- Tells two fork light barriers when a turntable stands at one of its eight stations, 45° apart, and which one is home.
- Datum: the table's axis. The sensors stand at 90° and 110°. Their 5 mm gaps open toward the axis, from 90 to 99 mm radius, with their middle 0.6 mm below the pulley hub's face.
- The part turns with a belt pulley and is fixed under its 50 mm hub, which has three M3 threads on a 40 mm circle, at 60°, 180° and 300°.
- A 31 mm spacer passes through the middle.
- Speed 90°/s; no load. Station angles are taught after assembly.
- Damp laboratory air, possible splashes.
- Number needed: 300 a year.

Both sensors must see light together at home and nowhere else. Eight notches at 45° serve the station sensor. A ninth, at 110°, faces the second sensor only when the table is home. At the other stations that sensor looks at solid metal, because the nearest regular notch is 20° away.

The disc alone can't tell every station from a false one. With the table at 340°, 20° short of home, the ninth notch faces the station sensor, which then sees light alone, as it does at seven of the stations. Other notches wouldn't cure this: both sensors read the same radii, so whatever marks home for one also passes the other, 20° away. The controller's designer is therefore asked for two rules. At every start, and whenever the motor has been without current and the table may have been turned by hand, the controller first finds home by the light in both sensors. At 90°/s that takes one turn at most, about 4 s. Then it takes light as a station only within 5° of a taught angle, counted from home, which leaves the false station 15° outside.

The disc is 196 mm across, so its edge runs 1 mm clear of the gaps' floors. The notches are 2 mm wide and reach 9 mm in, to 89 mm radius, so light passes wherever the beam lies in the gap.

Laser-cut 304 sheet suits the damp and needs no tool. At 1.21 mm thick it leaves 1.9 mm on each side in the gap. The 31.3 mm bore clears the spacer, and three 3.4 mm holes take the screws. Their play doesn't matter, since the angles are taught.

CAD program (FreeCAD, mm):

```python
"""Station disc."""

from math import cos, radians, sin
import FreeCAD as App
import Part
from FreeCAD import Vector

CLEAR = {3: 3.4, 4: 4.5, 5: 5.5, 6: 6.6}  # clearance holes by thread


def polar(r, angle):
    return r * cos(radians(angle)), r * sin(radians(angle))


def ring(r, count, first=0):
    return [polar(r, first + 360 * k / count) for k in range(count)]


NESTS = 8
SPACER_D = 31
DISC_R, DISC_T, DISC_SCREWS = 98, 1.21, ring(20, 3, 60)
STATION_ANGLES = (90, 110)


def hole(point, d):
    return Part.makeCylinder(d / 2, DISC_T, Vector(*point, -DISC_T))


def slot(point, length, width, angle=0):
    r = width / 2
    x = length / 2 - r
    outline = Part.Wire([
        Part.LineSegment(Vector(-x, -r, 0), Vector(x, -r, 0)).toShape(),
        Part.Arc(Vector(x, -r, 0), Vector(x + r, 0, 0), Vector(x, r, 0)).toShape(),
        Part.LineSegment(Vector(x, r, 0), Vector(-x, r, 0)).toShape(),
        Part.Arc(Vector(-x, r, 0), Vector(-x - r, 0, 0), Vector(-x, -r, 0)).toShape(),
    ])
    solid = Part.Face(outline).extrude(Vector(0, 0, DISC_T))
    solid.Placement = App.Placement(Vector(*point, -DISC_T), App.Rotation(Vector(0, 0, 1), angle))
    return solid


disc = Part.makeCylinder(DISC_R, DISC_T, Vector(0, 0, -DISC_T))
disc = disc.cut(hole((0, 0), SPACER_D + 0.3))
for point in DISC_SCREWS:
    disc = disc.cut(hole(point, CLEAR[3]))
for angle in [*range(0, 360, 360 // NESTS), STATION_ANGLES[1]]:  # both sensors see light at home only
    disc = disc.cut(slot(polar(DISC_R, angle), 18, 2, angle))

result = disc.removeSplitter()
Part.show(result)
```
